A 13 kg sheet-metal tail with a grille is bolted to the back of a cooler housing. Each of its four fixings needs a strap that backs up the thin sheet.
- The tail's side is flat, and its rear face stands square to it.
- The tail's top reaches 30 mm over the housing's roof, 0.5 mm above it, so a loose tail hangs there until it slides back.
- An M8 × 20 bolt goes through strap, tail and housing, 112 ahead of the rear face. Tail and housing are 3 thick each, and a lock nut sits inside.
- The grille's edge lies 31 mm in from the tail's side; keep off it.
- If the sheet tears at the bolt, the tail must not drop on the road.
- 100 a year; vibration, weather.

The strap is an L of 3 mm S235, 24 wide, cut flat by laser and folded once. Its long leg lies along the side and spreads the bolt's clamping force, as a large washer would. Its short leg reaches round the rear corner.

That hook stands 3 mm behind the rear face, so it carries nothing in normal use and doesn't fight the bolt over tolerances. If the sheet tears at the bolt, the tail settles on the housing's roof, moves back 3 mm and is caught. The short leg ends 25 mm in from the tail's side, 6 mm before the grille.

The hole is 9 mm for the M8 bolt, with 10.5 mm of strap beyond it. The three sheets make 9 mm, which leaves 11 mm of a 20 mm bolt for the lock nut.

The model, in build123d:

```python
"""Band strap. Hooks round the tail's corner.

Drawn in its place on the machine's left side: x = 383 is the tail's side, y = 1332 its rear face, and z = 0 the middle of the strap's width.
x points outward and y to the rear.
"""

import math
from build123d import *

HOUSING_X = 380
HOUSING_T = 3
TAIL_Y = 1332
FRAME_BOLTS = [(1220, 766), (1220, 1232)]
BACK = (0, 1, 0)
LEFT = (1, 0, 0)
ON_FLOOR = (Align.CENTER, Align.CENTER, Align.MIN)


def sin(a):
    return math.sin(math.radians(a))


def cos(a):
    return math.cos(math.radians(a))


def tan(a):
    return math.tan(math.radians(a))


def polar(r, angle, about=(0, 0)):
    return about[0] + r * cos(angle), about[1] + r * sin(angle)


def heading(a, b):
    return math.degrees(math.atan2(b[1] - a[1], b[0] - a[0]))


def rounded(points, radius=0, closed=True):
    """A wire through the points; a point's third number, or else radius, rounds that corner."""
    corners = []
    for k, p in enumerate(points):
        here, r = Vector(p[:2]), p[2] if len(p) > 2 else radius
        if not r or not closed and k in (0, len(points) - 1):
            corners.append([here])
            continue
        a, b = ((Vector(q[:2]) - here).normalized() for q in (points[k - 1], points[(k + 1) % len(points)]))
        half = a.get_angle(b) / 2
        corners.append([here + a * (r / tan(half)), here + (a + b).normalized() * (r / sin(half) - r), here + b * (r / tan(half))])
    edges = []
    for k, corner in enumerate(corners):
        if len(corner) == 3:
            edges.append(Edge.make_three_point_arc(*corner))
        if closed or k < len(corners) - 1:
            edges.append(Edge.make_line(corner[-1], corners[(k + 1) % len(corners)][0]))
    return Wire(edges)


def outline(points, radius=0):
    face = Face(rounded(points, radius))
    return face if face.normal_at().Z > 0 else Face(rounded(points[::-1], radius))


def beside(points, distance):
    """The open line through the points, moved to its left."""
    ways = [heading(a, b) for a, b in zip(points, points[1:])]
    turns = [(b - a + 180) % 360 - 180 for a, b in zip(ways[:1] + ways, ways + ways[-1:])]
    return [polar(distance / cos(turn / 2), way + turn / 2 + 90, p) for p, way, turn in zip(points, ways[:1] + ways, turns)], turns


def folded(points, t, radius):
    """The section of a folded sheet that lies to the left of the points; radius is the inner one."""
    other, turns = beside(points, t)
    radii = [(p[2] if len(p) > 2 else radius) for p in points]
    near = [(*p[:2], turn and r + t * (turn > 0)) for p, r, turn in zip(points, radii, turns)]
    far = [(*p, turn and r + t * (turn < 0)) for p, r, turn in zip(other, radii, turns)]
    return outline(near + far[::-1])


def rod(start, way, d, length, mode=Mode.ADD):
    with Locations(facing(start, way)):
        Cylinder(d / 2, length, align=ON_FLOOR, mode=mode)


def bore(start, way, d, length):
    rod(start, way, d, length, Mode.SUBTRACT)


def facing(at, way):
    """The place at which a piece's z points that way; its x lies along y if the way is along x."""
    return Plane(at, x_dir=BACK if abs(way[0]) > 0.9 else LEFT, z_dir=way).location


x, (y, _) = HOUSING_X + HOUSING_T, FRAME_BOLTS[0]
with BuildPart() as strap:
    with BuildSketch():
        add(folded([(x - 25, TAIL_Y + HOUSING_T), (x, TAIL_Y + HOUSING_T), (x, y - 15)], HOUSING_T, HOUSING_T))
    extrude(amount=12, both=True)
    bore((x, y, 0), LEFT, 9, HOUSING_T)

result = strap.part
```
